Between a crank and a rocking lever runs a link with a bought rod end at each end; you design the rod between them. The balls' centres are 366 mm apart. Each rod end has an M8 female thread, 16 deep, whose mouth is 36 from its ball. It is locked by a thin M8 nut, 4 high. At assembly the length must be adjustable by a few millimetres.

The link pushes and pulls with up to 480 N, up to 200 times a minute. It runs inside a closed cover, where there is room round it, in kitchen air. Quantity: 300 a year.

Pushing could buckle it, so I check that first. A 10 mm steel rod over 366 mm holds π² × 210,000 × 491 / 366² = 7,600 N, sixteen times the load. Mild steel is enough, zinc plated against damp.

The rod is turned from bar, 318 long. That puts about 12 mm of thread into each rod end and leaves 9 outside for the lock nut and for adjustment. The thread is 21 long and ends in a 6.2 mm undercut, so that the die or tool runs out cleanly before the 10 mm body.

The undercut is the weakest section: 480 N over 30 mm² is 16 MPa, low enough for endless reversals.

The part in build123d (millimetres):

```python
"""Link rod."""

import math
from build123d import *

def sin(degrees):
    return math.sin(math.radians(degrees))


def cos(degrees):
    return math.cos(math.radians(degrees))


SLOPE = 32  # of the plane in which the lever rocks
BOARD_EDGE = (0, -65, 249)
RAMP = Pos(BOARD_EDGE) * Rot(SLOPE, 0, 0)  # x across, y up the slope, z square to it
ELBOW = (-300, 288)  # the lever's pivot, on the ramp
ARM_ANGLE = -35
FOREARM = RAMP * Pos(*ELBOW, 0) * Rot(0, 0, ARM_ANGLE)  # turns with the lever, z along its pivot
CRANK_Y, CRANK_Z = 503, 572  # the crank's axis runs along x
THICK = 8
HEAVY = 10
HEAD_PLATE_X = -246
CRANK_GAP = 12
THROW = 30
CRANK_ANGLE = 163
BALL_W = 12
BALL_SPACER = 9
ROD_END_L = 36
ROD_THREAD = 24
HUB_H = (37, 84)
TAIL = 41
TAIL_ANGLE = 164
GEAR_AT = Plane((HEAD_PLATE_X + THICK, CRANK_Y, CRANK_Z), x_dir=(0, -1, 0), z_dir=(-1, 0, 0)).location
AXLE = GEAR_AT * Pos(0, 0, THICK) * Rot(0, 0, -SLOPE)  # x down the ramp
CRANK_AT = AXLE * Rot(0, 0, CRANK_ANGLE)
TAIL_SPOT = (TAIL * cos(TAIL_ANGLE), TAIL * sin(TAIL_ANGLE))
TAIL_AT = FOREARM * Pos(*TAIL_SPOT, HUB_H[0]) * Rot(180, 0, 0)


def turned(*profile):
    """Adds the body that a profile of (diameter, z) turns about z."""
    with BuildSketch(Plane.XZ) as half:
        Polygon(*((d / 2, z) for d, z in profile), align=None)
    revolve(half.sketch, Axis.Z)


def link_balls():
    """The middles of the rod ends' balls at the crank and at the rocking lever."""
    return (CRANK_AT * Pos(THROW, 0, CRANK_GAP + HEAVY + BALL_SPACER + BALL_W / 2)).position, (TAIL_AT * Pos(0, 0, BALL_SPACER + BALL_W / 2)).position


def link_rod_length():
    crank, tail = link_balls()
    return round((tail - crank).length - 2 * (ROD_END_L - 12))


end = [(0, 0), (6.4, 0), (8, 0.8), (8, ROD_THREAD - 3), (6.2, ROD_THREAD - 3), (6.2, ROD_THREAD), (9, ROD_THREAD), (10, ROD_THREAD + 0.5)]
half = link_rod_length() / 2
with BuildPart() as rod:
    turned(*((d, z - half) for d, z in end), *((d, half - z) for d, z in end[::-1]))

result = rod.part
```
